- Closes the rear of a cleaning robot, round both corners.
- x from the rear axle, y from the centreline, z from the floor.
- The seam with the side panels is at x 186; they end at x 185.5, outer faces y ±320. The hood's rim is at z 692.
- A frame plate backs the tail at x 344.5. M5 posts end at y ±318.5, x 212: z 246 and 529 left (−y), 266 and 529 right. The welded frame scatters by millimetres.
- Through the tail at z 226: 25 mm bushes at y −96 and −44, a 22 mm pipe at y 70, and M5 screws at y 8, 42 and 98; two more at y −118, z 208 and 244.
- A moving 38 mm hose passes at y 175, up to z 196.
- Hood hinges: M5 at y ±162 and ±218, z 671.
- Each side carries a scanner bracket and a camera, with cables. Scanner bracket: 4.2 mm tapping screws at x 287, z 561 and 584, and a 12 mm cable grommet at x 303, z 572.5. Camera: M4 screws at x 219.6, z 646.1 and x 260.4, z 565.9, and a 5 mm cable midway, at x 240, z 606.
- 200 a year.

The frame behind takes the hinge and docking loads, so this can be a thin skin. It is 1.5 mm DC01, laser cut with all its holes and then bent round two corners of 30 mm radius. One piece leaves no seams at the corners, where knocks land.

It runs from z 196 to 690, which leaves 2 mm under the hood's rim, and its sides stop 0.5 mm from the seam line. The post screws sit in slots 20 × 9, so the posts may stand a few millimetres out fore and aft, and 2 mm up or down. The hinge and docking screws fix the panel's height, and slots 6.5 high would give an M5 screw only 0.75 mm each way, too little for a frame that scatters by millimetres. Washers of 15 mm under the heads bridge the slots, and still overlap the edge by 1 mm when a post stands the full 2 mm out. Holes for hinges and docking parts are round, because those parts are screwed through to the frame.

The bushes get 26 mm holes and the pipe 24. The hose gets a half-round arch of 96 in the lower edge: it can move, and the panel comes off without undoing it. Each side has 12 mm cable holes and 4.5 mm screw holes for scanner and camera.

The part in CadQuery (millimetres):

```python
"""Tail panel."""

import math
import cadquery as cq

SIDES = (-1, 1)
TAIL_X = 346
HALF = 320
TAIL_R = 30
PANEL_T = 1.5
PANEL_GAP = 1
REAR_SEAM_X = 186
HOOD_SEAM = [(-740, 478, 240), (-466, 692, 260)]
SIDE_SEAM_Z = HOOD_SEAM[1][1]
HOOD_GAP = 2
TAIL_HEM_Z = 196
TAIL_SCREWS = [(212, 246), (212, 529)]
SCREW_SLOT = (20, 9)  # all four post screws of this panel lie in slots, under 15 mm washers
OVER_GUARD_Z = 266  # on the right the lower post sits higher, clear of a moving belt guard inside
RIGHT_TAIL_SCREWS = [(x, max(z, OVER_GUARD_Z)) for x, z in TAIL_SCREWS]
REAR_LIDAR_Z = (553, 592)
REAR_LIDAR_SCREWS = [(287, 561), (287, 584)]
SIDE_CAMERA_AT, SIDE_CAMERA_LEAN = (240, 606), 27
HINGE_Y = 190
HINGE_HOLES = (-28, 28)
HINGE_AT = (TAIL_X + 5, SIDE_SEAM_Z - 1)
HINGE_REACH = 20
HOSE_ARCH_D = 96
DRAIN_PORT = (275, 70)
SUCTION_PORT = (275, 175)
DOCK_Z = 226
CONTACTS_Y = (-96, -44)
DRAIN_Y = DRAIN_PORT[1]
DOCK_SCREWS, VALVE_SCREWS = [(-118, DOCK_Z - 18), (-118, DOCK_Z + 18), (8, DOCK_Z)], [(DRAIN_Y - 28, DOCK_Z), (DRAIN_Y + 28, DOCK_Z)]


def polar(r, degrees, centre=(0, 0)):
    angle = math.radians(degrees)
    return centre[0] + r * math.cos(angle), centre[1] + r * math.sin(angle)


def screw_slots(points, y):
    return cq.Workplane("XZ", origin=(0, y, 0)).pushPoints(points).slot2D(*SCREW_SLOT).extrude(10, both=True)


CAMERA_SCREWS = [polar(s * 45, 90 + SIDE_CAMERA_LEAN, SIDE_CAMERA_AT) for s in SIDES]


def dock_holes(screws):
    """What passes through the tail: contacts, drain spout, suction hose and the dock plate's screws."""
    return (
        cq.Workplane("YZ")
        .pushPoints([(SUCTION_PORT[1], TAIL_HEM_Z)]).circle(HOSE_ARCH_D / 2)
        .pushPoints([(y, DOCK_Z) for y in CONTACTS_Y]).circle(26 / 2)
        .pushPoints([(DRAIN_Y, DOCK_Z)]).circle(24 / 2)
        .pushPoints(VALVE_SCREWS).circle(5.5 / 2)
        .pushPoints(DOCK_SCREWS).circle(screws / 2)
        .extrude(TAIL_X + 10)
    )


TAIL_HINGE_SCREWS = [(s * HINGE_Y + u, HINGE_AT[1] - HINGE_REACH) for s in SIDES for u in HINGE_HOLES]
REAR_LIDAR_CABLE = (303, sum(REAR_LIDAR_Z) / 2)

front = REAR_SEAM_X + PANEL_GAP / 2
bend_x, bend_y = TAIL_X - TAIL_R, HALF - TAIL_R
inner_x, inner_y = TAIL_X - PANEL_T, HALF - PANEL_T

panel = (
    cq.Workplane("XY", origin=(0, 0, TAIL_HEM_Z))
    .moveTo(front, -HALF)
    .lineTo(bend_x, -HALF)
    .tangentArcPoint((TAIL_X, -bend_y), relative=False)
    .lineTo(TAIL_X, bend_y)
    .tangentArcPoint((bend_x, HALF), relative=False)
    .lineTo(front, HALF)
    .lineTo(front, inner_y)
    .lineTo(bend_x, inner_y)
    .tangentArcPoint((inner_x, bend_y), relative=False)
    .lineTo(inner_x, -bend_y)
    .tangentArcPoint((bend_x, -inner_y), relative=False)
    .lineTo(front, -inner_y)
    .close()
    .extrude(SIDE_SEAM_Z - HOOD_GAP - TAIL_HEM_Z)
)

side_holes = (
    cq.Workplane("XZ")
    .pushPoints(REAR_LIDAR_SCREWS + CAMERA_SCREWS).circle(4.5 / 2)
    .pushPoints([REAR_LIDAR_CABLE, SIDE_CAMERA_AT]).circle(12 / 2)
    .extrude(HALF + 10, both=True)
)
hinge_holes = cq.Workplane("YZ").pushPoints(TAIL_HINGE_SCREWS).circle(5.5 / 2).extrude(TAIL_X + 10)

result = (
    panel
    .cut(screw_slots(TAIL_SCREWS, -HALF))
    .cut(screw_slots(RIGHT_TAIL_SCREWS, HALF))
    .cut(side_holes)
    .cut(hinge_holes)
    .cut(dock_holes(5.5))
)
```
